This upper shell closes the hull of a 50 g camera drone; from a datum on the floor midway between the rotors (y to the nose, z up), the 23.8 mm wide hull, with side blisters out to x = ±15.3 between y = −6.3 and 9.4, ends at z = 28, stepping down to 25.9 behind y = −21.3 and to 24.8 from y = 21.3 to 33.7, and has 1.6 mm holes from below at (±8.7, 38.7), at (±13.4, 0.6), where they open to 2.7 mm above z = 26.7, and at (0, −37.5), in a 4.5 mm boss up to z = 26.9. Half of each seat for a 12 mm camera drum, 10.6 wide on 3 mm stubs with 1 mm friction rings (axis y = 35.2, z = 28), and for 3 mm side lamps at y = −3.5 belongs to the shell, which also keeps down two boards with tops at z = 27.2 and 33.2 (19.2 and 17.2 wide) and works a switch at (0, −20.8), top at 28.8. It holds down the rear of the 20.4 mm wide deck under the boards (top at z = 25.9, end at y = −33.2), and stops the drum when its lens looks straight down: a lug on the drum, from x = 2.6 to 5 and up to z = 35.3, then meets the shell at y = 36.7. It passes air and lamplight at the nose and motor leads at y = ±27.5, survives 1 m drops, stays under z = 55, and 200,000 are needed a year.

The shell must be stiff, light and full of detail, so it is an ABS moulding with walls of about 1 mm. Under the ribbed rear panel the wall grows to 1.3 mm, because the grooves take 0.3 mm back. Where the hood lies over the back, from y = −13 to 7, the roof is 1.7 to 2.1 mm thick, which costs weight and cooling time and may leave sink marks; before the mould's core is made, its top must rise by 0.7 mm from y = −11 to 7, fading to nothing at y = 15.

The power button costs no extra piece. A 0.5 mm slit frees a tongue in the roof, thinned round its root to 0.9 mm at the ribs and 0.6 mm in the grooves. A post under it ends 0.1 mm above the switch.

Six bars, 0.8 mm wide at 1.4 mm pitch, form the nose grille and leave 0.6 mm gaps for air and light. Ribs from the side walls end 0.1 mm above both boards and keep them on their posts.

Pilot holes of 1.1 mm take 1.4 mm thread-forming screws from below, so no head shows on top. The half bearings lie open at the seam and need no slide. The seam's steps lean 3° so that the mould halves shut without rubbing.

CAD program (build123d, mm):

```python
"""Canopy."""

import math
from functools import cache
from build123d import *

DRAFT = 1  # degrees
SHUT_OFF = 3  # degrees, on the edges along which a mould's halves shut
SHUT_SLOPE = math.tan(math.radians(SHUT_OFF))
PLAY = 0.1  # a side, between mouldings
PP_WALL, ABS_WALL, ROOT_R = 0.8, 0.95, 0.3  # walls and their inside fillets
ROTOR_Y = 27.5
RING_TOP = 24.8
LUG_IN = 21.3
LUG_OUT = 33.7
WIRE_WAY = 1.4
SEAM, TAIL_SEAM = 28, 25.9
BACK = [(-43, 2.5, 1.7, 27.2, 27.4), (-42.5, 5.8, 4.4, 28.6, 29.3), (-41.5, 8.9, 7, 29.4, 30.7),
        (-40, 10.5, 8.5, 30.3, 32.1), (-38, 11, 8.9, 31.3, 33.3), (-34, 11.35, 8.9, 32.7, 34.9),
        (-29, 11.7, 8.8, 34.2, 36.3), (-22, 11.85, 8.6, 35.9, 38.1), (-13, 11.85, 8.1, 38.1, 40.4),
        (-4, 11.8, 7.6, 40.4, 42.7), (7, 11.75, 7.2, 43, 45.2), (12, 11.75, 7, 43.8, 45.9)]
HOOD = [(-15, 12, 8.8, 38.3, 40.7), (-4, 12, 8.4, 41.2, 43.5), (7, 12, 8, 43.7, 45.9), (15, 12, 7.8, 45, 46.9),
        (21, 11.9, 7.7, 45.7, 47.3), (26, 11.45, 7.4, 45.9, 47.1), (29.5, 10.2, 7, 45.5, 46.5),
        (32.5, 8.7, 6.7, 44.4, 45.1), (35.2, 7.4, 6.2, 42.1, 42.6), (37.3, 6.4, 5.6, 39.6, 40),
        (38.7, 5.4, 4.8, 36.8, 37.1), (39.5, 4.2, 3.6, 33, 33.3)]
HOOD_EDGE = [(0, -13.5, 30), (8.4, -11.9, 2.5), (9.5, -9.5), (11.2, 6.9), (11.5, 8.6), (14, 9)]
SKIRT_Z = 24
GRILLE = [(4.6, 38.9, 1.6), (5.4, 28.2, 1.8)]
GRILLE_FLOOR, GRILLE_SILL, GRILLE_BROW = (38.1, 37.5), (31.5, 41.6), (28, 45.3)
BARS, BAR_PITCH, BAR_W = 6, 1.4, 0.8
PANEL = [(7.2, -11), (6, -29.4, 1.8)]
PANEL_DEPTH, RIB_PITCH, RIB_W = 0.3, 1.3, 0.75
TONGUE_W, TONGUE_TIP, TONGUE_ROOT, SLIT = 5.2, -19.6, -26, 0.5
TONGUE_T, TONGUE_FIELD = 0.9, [(4.4, -21.9), (4.4, -28.6, 1)]  # thinned from inside round its root
TILT_Y = 35.2
CHEEK_R, CHEEK_X, CHEEK_EDGE = 6, 11.1, 1.3
BARREL_X = 5.3
BARREL_PLAY = 0.2
BEZEL_D = 10
STUB_D, STUB_X = 3, 7.9
ORING_CORD, ORING_SQUEEZE = 1, 0.2
STOP_X = 2.6
STOP_H = 1.5
GATE_Y, GATE_W, GATE_LAP, GATE_ROOM = 39.2, 1.6, 1.1, 0.6  # the frame is gated on its cheeks' seam faces, under reliefs in the canopy
EAR = [(10, 9.4), (15.3, 6.9, 4), (15.3, -6.3, 1.6), (10, -6.3)]
EAR_H, EAR_UNDER, EAR_EDGE = 2.6, 3.2, 0.7
LED_X = 11.4
LED_Y = -3.5
LED_D = 3
LED_FLANGE = 3.8
LED_PAD_X = 10.35
LED_PAD_W = 5.4
SCREW_PILOT = 1.1
SCREW_WELL = 2.9
BOSS_D = 3
CHEEK_SCREW, EAR_SCREW = (8.7, 38.7, 27.1), (13.4, 0.6, 26)
TAIL_SCREW = (0, -37.5, 26.1)
DECK_X = 10.2
DECK_END = -33.2
BOARD_Z = 26.4
BOARD_T = 0.8
BOARD_TOP = BOARD_Z + BOARD_T
BUTTON_Y = -20.8
BUTTON_H = 1.6
BUTTON_GAP = 0.1
LINK_H = 4.4
VIDEO = [(8.6, 13.5, 1), (8.6, -10.8), (6.4, -12.6), (6.4, -16.5, 1)]
VIDEO_Z = BOARD_TOP + LINK_H + 1
VIDEO_T = 0.6
VIDEO_RIBS = (-7.4, 11.8)
TILT = Pos(0, TILT_Y, SEAM)


def outline(points, plane=Plane.XY):
    """A polygon; a third number rounds that corner."""
    if sum(a[0] * b[1] - a[1] * b[0] for a, b in zip(points, [*points[1:], points[0]])) < 0:
        points = points[::-1]
    with BuildSketch(plane) as sketch:
        Polygon(*[p[:2] for p in points], align=None)
        for p in points:
            if len(p) > 2:
                fillet(sketch.vertices().sort_by_distance((*p[:2], 0))[0], p[2])
    return sketch.sketch


def whole(half):
    """The corners of a symmetric outline from those of its right half."""
    return [*half, *[(-p[0], *p[1:]) for p in reversed(half) if p[0]]]


def oblong(x0, x1, y0, y1, *corner):
    return [(x0, y0, *corner), (x1, y0, *corner), (x1, y1, *corner), (x0, y1, *corner)]


def post(points, z0, z1, lean=DRAFT):
    """An outline at z0, drawn up or down to z1 and narrowing by the draft."""
    with BuildPart() as prism:
        extrude(outline(points, Plane.XY.offset(z0)), amount=z1 - z0)
        if lean:
            draft(prism.faces().filter_by(lambda f: abs(f.normal_at().Z) < 0.5), Plane((0, 0, z0), z_dir=(0, 0, z1 - z0)), lean)
    return prism.part.solid()


def pin(x, y, d, z0, z1, lean=0):
    """A round post from z0 up or down to z1."""
    plane, h = Plane((x, y, z0), z_dir=(0, 0, z1 - z0)), abs(z1 - z0)
    return Solid.make_cone(d / 2, d / 2 - h * math.tan(math.radians(lean)), h, plane) if lean else Solid.make_cylinder(d / 2, h, plane)


def across(points, x0, x1):
    """A side profile (y, z), drawn from x0 to x1."""
    return Solid.extrude(outline(points, Plane.YZ.offset(x0)).face(), (x1 - x0, 0, 0))


def along(points, y0, y1):
    """A profile (x, z), drawn from y0 to y1."""
    return Solid.extrude(outline(points, Plane.XZ.offset(-y0)).face(), (0, y1 - y0, 0))


def axle(y, z, d, x0, x1):
    return Solid.make_cylinder(d / 2, x1 - x0, Plane((x0, y, z), x_dir=(0, 0, 1), z_dir=(1, 0, 0)))


def pair(*shapes):
    """Features of the right side together with their mirror images."""
    return [s for shape in shapes for s in (shape, shape.mirror(Plane.YZ))]


def even(rows, step=2):
    """Rows at even steps, on curves that pass through the given ones without overshoot."""
    runs = [math.hypot(b[0] - a[0], max(abs(v - u) for u, v in zip(a[1:], b[1:]))) for a, b in zip(rows, rows[1:])]
    rates = [[(v - u) / h for u, v in zip(a, b)] for a, b, h in zip(rows, rows[1:], runs)]
    slopes = [rates[0], *([2 * p * q / (p + q) if p * q > 0 else 0 for p, q in zip(a, b)] for a, b in zip(rates, rates[1:])), rates[-1]]
    out, count = [], round(sum(runs) / step)
    for i in range(count + 1):
        s, k = i * sum(runs) / count, 0
        while k < len(runs) - 1 and s > runs[k]:
            s, k = s - runs[k], k + 1
        t, h = s / runs[k], runs[k]
        out.append([(1 + 2 * t) * (1 - t) ** 2 * a + t * (1 - t) ** 2 * h * p + t * t * (3 - 2 * t) * b + t * t * (t - 1) * h * q
                    for a, b, p, q in zip(rows[k], rows[k + 1], slopes[k], slopes[k + 1])])
    return out


def inset(rows, wall, ways):
    """The rows of the face that lies wall(y) inside; ways: how each column moves inward."""
    out = []
    for k, row in enumerate(rows):
        a, b, w = rows[max(k - 1, 0)], rows[min(k + 1, len(rows) - 1)], wall(row[0])
        slopes = [(v - u) / (b[0] - a[0]) for u, v in zip(a[1:], b[1:])]
        growth = max((-s * way for s, way in zip(slopes, ways)), key=abs)
        shift = w * math.sin(math.atan(growth))
        out.append([row[0] + shift, *(v + s * shift + way * w * math.hypot(1, s) for v, s, way in zip(row[1:], slopes, ways))])
    return out


def toward(a, b, length):
    share = min(length / math.dist(a, b), 0.7)
    return tuple(p + (q - p) * share for p, q in zip(a, b))


def section(y, *curves):
    """A closed, symmetric section from the Bezier curves of its right half; the first and last cross the middle."""
    first, *sides, last = curves
    flip = lambda curve: [(-x, z) for x, z in reversed(curve)]
    loop = [flip(first) + first, *sides, last + flip(last), *[flip(c) for c in reversed(sides)]]
    return Wire([Edge.make_bezier(*[(x, y, z) for x, z in curve]) for curve in loop])


def canopy_section(y, rim, wide, high, crown, corner, low):
    h, edge = high - low, (wide, high)
    flank, roof = (rim - 0.01 * h - 0.2 * (rim - wide), low + 0.68 * h), (0.4 * wide, high + 1.27 * (crown - high))
    under, over = toward(edge, flank, corner), toward(edge, roof, corner)
    return section(y, [(rim, low)], [(rim, low), (rim - 0.008 * h, low + 0.4 * h), flank, under], [under, edge, over], [over, roof])


def dome(rows, wall=lambda y: 0, corner=1.3, low=SKIRT_Z):
    return Solid.make_loft([canopy_section(*row, corner, low) for row in inset(even(rows), wall, (-1, -0.85, -0.85, -1))])


@cache
def canopy_room(share=1):
    """The room under back and hood; the wall is thicker under the ribbed panel."""
    wall = lambda y: share * (ABS_WALL + 0.05 + PANEL_DEPTH * min(max((y + 36) / 5, 0), max((-8 - y) / 5, 0), 1))
    return dome(BACK[:-1] + HOOD[3:], wall, 0.8, SKIRT_Z - 1)


def cheeks(way):
    """The drum across the nose, drafted upward (1) or downward (-1) from the seam."""
    with BuildPart() as drum:
        back = -way * (SEAM - SKIRT_Z)
        with BuildSketch(Plane.YZ):
            with BuildLine():
                ThreePointArc((-CHEEK_R, 0), (0, way * CHEEK_R), (CHEEK_R, 0))
                Polyline((CHEEK_R, 0), (CHEEK_R, back), (-CHEEK_R, back), (-CHEEK_R, 0))
            make_face()
        extrude(amount=CHEEK_X + 0.1, both=True)
        ends = drum.edges().filter_by(lambda e: abs(e.center().X) > CHEEK_X and abs(e.center().Z - back) > 0.1)
        chamfer(ends, CHEEK_EDGE + 0.1)
        lean = math.tan(math.radians(DRAFT))
        add(along(whole([(CHEEK_X + 4 * lean, -4 * way), (CHEEK_X - 7 * lean, 7 * way)]), -7, 7), mode=Mode.INTERSECT)
    return drum.part.solid().moved(TILT)


def ear(way):
    """The upper (1) or lower (-1) half of the right blister."""
    with BuildPart() as blister:
        add(post(EAR, SEAM, SEAM + (EAR_H if way > 0 else -EAR_UNDER), 0))
        chamfer(blister.edges().group_by(Axis.Z)[-1 if way > 0 else 0].filter_by(lambda e: e.center().X > EAR[0][0] + 0.1), EAR_EDGE)
    return blister.part.solid()


def seam_line(lift=0, gap=0):
    """The seam between hull and canopy as a side profile, from tail to nose."""
    tail, top, low = TAIL_SEAM + lift, SEAM + lift, RING_TOP + lift
    step = lambda z: gap - (z - RING_TOP) * SHUT_SLOPE
    return [(-60, tail), (-LUG_IN - step(tail), tail), (-LUG_IN - step(top), top), (LUG_IN + step(top), top),
            (LUG_IN + step(low), low), (LUG_OUT - step(low), low), (LUG_OUT - step(top), top), (60, top)]


def ear_pocket(way, grow=0):
    """Coring in the upper (1) or lower (-1) half of the right blister."""
    plan = [(11.9 - grow, 2.7 - grow, 0.4), (14.3 + grow, 2.7 - grow, 0.4), (14.3 + grow, 5.4 + grow, 0.8), (11.9 - grow, 7.2 + 2 * grow, 0.4)]
    return post(plan, SEAM - way * 0.3, SEAM + way * ((EAR_H if way > 0 else EAR_UNDER) - 1.2 + grow), 3)


def barrel_room():
    """The gap between the cheeks, drafted toward the seam from above and below."""
    r, x = CHEEK_R + BARREL_PLAY, BARREL_X + BARREL_PLAY
    drum = axle(TILT_Y, SEAM, 2 * r, -x - 1, x + 1)
    return (drum & along(whole([(x - 0.08, SEAM - 7), (x, SEAM), (x - 0.08, SEAM + 7)]), TILT_Y - 7, TILT_Y + 7)).solid()


def bezel_room():
    return axle(0, 0, BEZEL_D + PLAY, 0, 10).rotate(Axis.Z, 90).moved(TILT)


def seam_seats():
    """Half in the hull and half in the canopy: the camera's bearings, the friction rings' glands and the lamps' seats."""
    gland = STUB_D + 2 * (ORING_CORD - ORING_SQUEEZE)
    return pair(axle(TILT_Y, SEAM, STUB_D + 2 * PLAY, BARREL_X, STUB_X + 0.3),
                axle(TILT_Y, SEAM, gland, BARREL_X, BARREL_X + 1.4 * ORING_CORD),
                axle(LED_Y, SEAM, LED_D + 2 * PLAY, LED_X - 2, 17),
                axle(LED_Y, SEAM, LED_FLANGE + 2 * PLAY, LED_X - PLAY, LED_X + 1 + PLAY))


def lamp_pad(z0, z1):
    return post(oblong(LED_PAD_X - 0.08, 13, LED_Y - LED_PAD_W / 2, LED_Y + LED_PAD_W / 2), z0, z1, 0.5)


def screw_places():
    """The five screws that hold the canopy."""
    return [(s * x, y, z) for x, y, z in (CHEEK_SCREW, EAR_SCREW) for s in (1, -1)] + [TAIL_SCREW]


def pilot_depth(y):
    return {EAR_SCREW[1]: 4, CHEEK_SCREW[1]: 4.6, TAIL_SCREW[1]: 5.8}[y]


def grille_well(grow=0):
    """The recess in the nose, down to its sloping floor; grown, the wall around it."""
    (x0, front, r0), (x1, back, r1) = GRILLE
    plan = whole([(x0 + grow, front + grow, r0 + grow), (x1 + grow, back - grow, r1 + grow)])
    (y0, z0), (y1, z1), (y2, z2) = GRILLE_FLOOR, GRILLE_SILL, GRILLE_BROW
    rise, drop = (z1 - z0) / (y0 - y1), 1.25 * grow
    floor = [(y0 + 3, z0 - 3 * rise - drop), (y1, z1 - drop), (y2, z2 - drop), (y2 - 2, z2 - drop), (y2 - 2, 55), (y0 + 3, 55)]
    return (post(plan, 48, 33, 2.5) & across(floor, -10, 10)).solid()


def grille_slots():
    (y1, z1), back = GRILLE_SILL, GRILLE[1][1]
    edges = [(k - (BARS - 1) / 2) * BAR_PITCH for k in range(BARS)]
    spans = zip([-4.6] + [x + BAR_W / 2 for x in edges], [x - BAR_W / 2 for x in edges] + [4.6])
    return [post(oblong(a, b, back + (1 if max(-a, b) > 4 else 0.35), y1 - 0.1), z1 - 3, 50, 0) for a, b in spans]


def stroke(points, width):
    """A bent line of that width, with round ends."""
    return Face(Wire.make_polygon(points, close=False).offset_2d(width / 2))


def panel_grooves():
    """The rear panel's field, less its straight and chevron ribs."""
    with BuildSketch() as field:
        add(outline(whole(PANEL)))
        for s in (1, -1):
            for k in range(5):
                x = (k + 0.5) * RIB_PITCH
                knee, start, end = TONGUE_TIP - 1.5 - 0.25 * k, -13.9 + 0.05 * k * k, -28.5 + 0.04 * k * k
                if k == 0:
                    add(stroke([(s * x, start), (s * x, end)], RIB_W), mode=Mode.SUBTRACT)
                    continue
                add(stroke([(s * x, start), (s * x, TONGUE_TIP + 0.2 + RIB_PITCH * (k - 1))], RIB_W), mode=Mode.SUBTRACT)
                reach = 5.9 - x
                add(stroke([(s * (x - 0.4 * (k == 4)), end), (s * (x - 0.4 * (k == 4)), knee), (s * 5.9, knee + reach + 0.4 * (k == 4))], RIB_W), mode=Mode.SUBTRACT)
    return field.sketch


def tongue_slit():
    x = TONGUE_W / 2
    line = whole([(x, TONGUE_ROOT), (x, TONGUE_TIP - 2.4), (x + 0.6, TONGUE_TIP - 1.2), (x - 0.7, TONGUE_TIP)])
    return Solid.extrude(stroke(line, SLIT).moved(Pos(0, 0, 33)), (0, 0, 10))


def tongue_relief(wall=TONGUE_T):
    return (dome(BACK, lambda y: wall) & post(whole(TONGUE_FIELD), 34, 42, 3)).solid()


def canopy_pockets(grow=0):
    """Coring in the blisters and the upper cheeks, and the reliefs over the frame's gates."""
    gate_x, gate_y = BARREL_X + BARREL_PLAY + GATE_LAP + 0.4 + grow, GATE_W / 2 + 0.4 + grow
    x0, x1, y0, y1 = STUB_X + 0.2 - grow, CHEEK_X - 1.3 + grow, TILT_Y - 3.9 - grow, TILT_Y + 1.6 + grow
    return pair(ear_pocket(1, grow),
                post([(x0 - 1.5, y0), (x1, y0, 0.5), (x1, y1, 0.5), (x0, y1, 0.5), (x0, y0 + 2.4), (x0 - 1.5, y0 + 0.9)], SKIRT_Z, SEAM + 2.5 + grow),
                post(oblong(BARREL_X, x1 - 0.3, y0 + 0.3, TILT_Y), SKIRT_Z, SEAM + grow, 0),
                post(oblong(BARREL_X - 0.5, gate_x, GATE_Y - gate_y, GATE_Y + gate_y, ROOT_R), SEAM - 0.3, SEAM + GATE_ROOM + grow, SHUT_OFF))


def lead_notches():
    """Where the motor leads pass the canopy's skirt."""
    top, half = SEAM - 0.3, WIRE_WAY / 2 - 0.05
    notch = across(whole([(half + (top - SKIRT_Z) * SHUT_SLOPE, SKIRT_Z), (half, top)]), -14, 14)
    return [Pos(0, s * ROTOR_Y) * notch for s in (1, -1)]


@cache
def canopy_skin():
    with BuildPart() as hood:
        add(dome(HOOD, low=SKIRT_Z + 0.3))
        add(post(whole([*HOOD_EDGE, (14, -20)]), 20, 55, 0), mode=Mode.SUBTRACT)
    with BuildPart() as panel:
        extrude(panel_grooves().moved(Pos(0, 0, 32)), amount=12)
        add(dome(BACK, lambda y: PANEL_DEPTH), mode=Mode.SUBTRACT)
    with BuildPart() as skin:
        add(dome(BACK))
        add(panel.part, mode=Mode.SUBTRACT)
        add(hood.part)
        add(cheeks(1))
        add(across([*seam_line(gap=0.05), (60, 0), (-60, 0)], -20, 20), mode=Mode.SUBTRACT)
        add(pair(ear(1)))
        add(grille_well(), mode=Mode.SUBTRACT)
    return skin.part


@cache
def make_canopy():
    stop_y = TILT_Y + STOP_H
    with BuildPart() as room:
        add([canopy_room(), tongue_relief()])
        add(grille_well(ABS_WALL), mode=Mode.SUBTRACT)
        # Tail boss, the button's post, ribs that hold the deck down, and the tilt stop
        x, y, z = TAIL_SCREW
        add([pin(x, y, BOSS_D + 0.15, 36, z + PP_WALL, 0.5), pin(0, BUTTON_Y, 2, 40, BOARD_TOP + BUTTON_H + BUTTON_GAP, 1),
             post(oblong(STOP_X - 0.1, 7, stop_y - 0.07, 41), 38, SEAM + CHEEK_R - 1),
             *pair(lamp_pad(38, SEAM - 0.5), post(oblong(DECK_X - 1.6, 13, DECK_END + 1, DECK_END + 2.1), 35, TAIL_SEAM, 0.5))], mode=Mode.SUBTRACT)
    with BuildPart() as canopy:
        add(canopy_skin())
        add(room.part, mode=Mode.SUBTRACT)
        add([barrel_room(), bezel_room(), *seam_seats(), *canopy_pockets()], mode=Mode.SUBTRACT)
        # Grille with its bars
        add(grille_slots(), mode=Mode.SUBTRACT)
        (y1, z1), (y2, z2) = GRILLE_SILL, GRILLE_BROW
        with GridLocations(BAR_PITCH, 0, BARS, 1):
            add(across([(y1 + 0.5, z1 - 0.6), (y1 + 0.1, z1 + 0.7, 0.5), (y2 + 0.2, z2 + 0.7), (y2 + 0.2, z2 - 0.8), (y1, z1 - 0.6)], -BAR_W / 2, BAR_W / 2))
        add(tongue_slit(), mode=Mode.SUBTRACT)
        add(lead_notches(), mode=Mode.SUBTRACT)
        # Ribs that hold both boards on their posts
        roof, edge, y = canopy_room(0.5), VIDEO[0][0], VIDEO_RIBS[0]
        add(pair(post(oblong(edge + PLAY, DECK_X + 0.75, y - 0.55, y + 0.55), 38, BOARD_TOP + PLAY, 0.5) & roof))
        for y in VIDEO_RIBS:
            add(pair(post(oblong(edge - 1.3, DECK_X + 0.75, y - 0.6, y + 0.6), 46, VIDEO_Z + VIDEO_T + PLAY, 0.5) & roof))
        # Spigots and pilot holes
        x, y, z = EAR_SCREW
        add(pair(pin(x, y, SCREW_WELL - 0.3, z + 0.7, SEAM)))
        for x, y, z in screw_places():
            add(pin(x, y, SCREW_PILOT, z, z + pilot_depth(y)), mode=Mode.SUBTRACT)
    return canopy.part


result = make_canopy()
```
